A float switch warns when the water jacket of an incubator runs low. It screws in from above, through this mount on the jacket's top. Heights are from the jacket's top face.

- Jacket: 1.2 mm stainless sheet with a 20.1 mm hole, centred over a 27 mm wide water gap. The joint must be watertight.
- Above the jacket lie 24 mm of insulation, then a steel deck from 30.6 to 31.8 mm with a 27 mm hole on the same axis.
- Float switch: thread M16 x 1.5, 10 mm long; hexagon 22 mm across flats, which seats on the mount; stem 13 mm thick, reaching 75 mm below the seat into the gap.
- The switch must be changed from above the deck with an ordinary spanner.
- Water and vapour at 37 °C, without pressure.
- Volume: 3,000 a year.

The switch has to seat above the deck, because a spanner does not fit round a 22 mm hexagon in a 27 mm hole. The boss is therefore 34 mm high, and its top stands 2.2 mm clear of the deck. The stem then reaches 75 - 34 - 1.2 = 40 mm below the jacket's top wall, into the water gap.

It is turned from 24 mm stainless 304 bar, which welds to the jacket and does not rust. That diameter leaves 1.5 mm all round in the deck's hole and 4 mm of wall outside the thread.

A 20 mm spigot, 1.2 mm long, centres the boss in the jacket and ends flush inside. The shoulder above it rests on the sheet and is welded round.

The M16 x 1.5 thread is 14 mm deep, so the switch's 10 mm thread never bottoms before the hexagon seats. Below it the 14.5 mm bore lets the 13 mm stem pass.

The part in CadQuery (millimetres):

```python
"""Boss. Tapped M16 x 1.5 for the float switch."""

import cadquery as cq

SHEET = 1.2
BOSS_H = 34

result = (
    cq.Workplane("XY")
    .workplane(offset=-SHEET)
    .circle(20 / 2)
    .extrude(SHEET)
    .faces(">Z")
    .workplane()
    .circle(24 / 2)
    .extrude(BOSS_H)
    .faces(">Z")
    .workplane()
    .cboreHole(14.5, 16, 14)
)
```
